- Cross-beam of a robot's vacuum gripper; two heads hang from it and are set by hand to the carton's size.
- Datum: the beam's middle.
- Above, an adapter has M6 threads at ±20 mm across by ±45 mm along. Four M6 x 75 screws come up through a 24 mm distributor underneath.
- Each head rides on a carriage 40 mm wide. It hooks into an 8 mm T-slot at mid-height on one long side, and an M8 slot nut clamps it on the other. The sides are 80 mm apart, and the carriage takes a beam 40 mm high.
- Head centres must move from 96 to 162.5 mm either way and stop there. The outer stop is an M4 screw head, 7 mm in diameter, under the beam.
- A hose and a cable pass down the middle in a 21 mm rubber sleeve.
- Load: 10 kg a head with its carton. Every gram counts against the payload.
- 40 a year.

The heads need T-slots along their whole travel, which an extruded profile already has. A stock 80 x 40 mm section in 6063 with 8 mm slots fits the carriages and needs only sawing and drilling. Milling slots into solid bar would cost more and weigh more.

Strength is no issue. A head at 162.5 mm gives 10 x 9.81 x 0.1625 = 16 N m, and a section modulus near 13,500 mm³ makes that about 1 MPa. The hollow section keeps the beam under 2 kg.

The stops fix the length. At full travel a carriage ends at 182.5 mm, and half the screw head puts the stop at 186. A length of 400 mm leaves 14 mm beyond it. The M4 threads are cut in the 4 mm wall under the middle chamber.

Four 6.6 mm holes take the screws. The middle hole is 20.5 mm, so the 21 mm sleeve grips by its own spring. The beam is anodised.

The part in CadQuery (millimetres):

```python
"""Beam."""

import cadquery as cq

CLEAR = {3: 3.4, 4: 4.5, 5: 5.5, 6: 6.6, 8: 9, 10: 11, 12: 13.5, 16: 18}

BEAM_W = 80
BEAM_H = 40
BEAM_L = 400
BEAM_CORE = 18
SLOT_W, SLOT_LIP, SLOT_INNER, SLOT_DEPTH = 8, 4, 16, 11  # 8 mm T-slot
BEAM_WAY = 20.5
HEAD_STOP_Y = 186

slot = [(-SLOT_W / 2, 1), (-SLOT_W / 2, -SLOT_LIP), (-SLOT_INNER / 2, -SLOT_LIP), (-SLOT_INNER / 2, -SLOT_LIP - 2.5), (-SLOT_W / 2, -SLOT_DEPTH)]
groove = (
    cq.Workplane("XZ")
    .polyline(slot + [(-x, y) for x, y in slot[::-1]])
    .close()
    .extrude(BEAM_L / 2, both=True)
)
# (x, z, turn about Y) of each slot mouth
mouths = [
    (-BEAM_W / 4, BEAM_H / 2, 0),
    (BEAM_W / 4, BEAM_H / 2, 0),
    (-BEAM_W / 4, -BEAM_H / 2, 180),
    (BEAM_W / 4, -BEAM_H / 2, 180),
    (-BEAM_W / 2, 0, -90),
    (BEAM_W / 2, 0, 90),
]

beam = cq.Workplane("XY").box(BEAM_W, BEAM_L, BEAM_H).edges("|Y").fillet(4)
for x, z, turn in mouths:
    beam = beam.cut(groove.rotate((0, 0, 0), (0, 1, 0), turn).translate((x, 0, z)))

core = cq.Workplane("XY").box(BEAM_CORE, BEAM_L, BEAM_H - 8).edges("|Y").fillet(3)
bores = (
    cq.Workplane("XZ")
    .pushPoints([(-BEAM_W / 4, 0), (BEAM_W / 4, 0)])
    .circle(4.5)
    .extrude(BEAM_L / 2, both=True)
)
beam = beam.cut(core).cut(bores)

beam_holes = (
    cq.Workplane("XY")
    .rarray(BEAM_W / 2, 2 * 45, 2, 2)
    .circle(CLEAR[6] / 2)
    .extrude(BEAM_H / 2, both=True)
)
way = cq.Workplane("XY").circle(BEAM_WAY / 2).extrude(BEAM_H / 2, both=True)
head_stops = (
    cq.Workplane("XY", origin=(0, 0, -BEAM_H / 2))
    .pushPoints([(0, -HEAD_STOP_Y), (0, HEAD_STOP_Y)])
    .circle(4 / 2)
    .extrude(4)
)

result = beam.cut(beam_holes).cut(way).cut(head_stops)
```
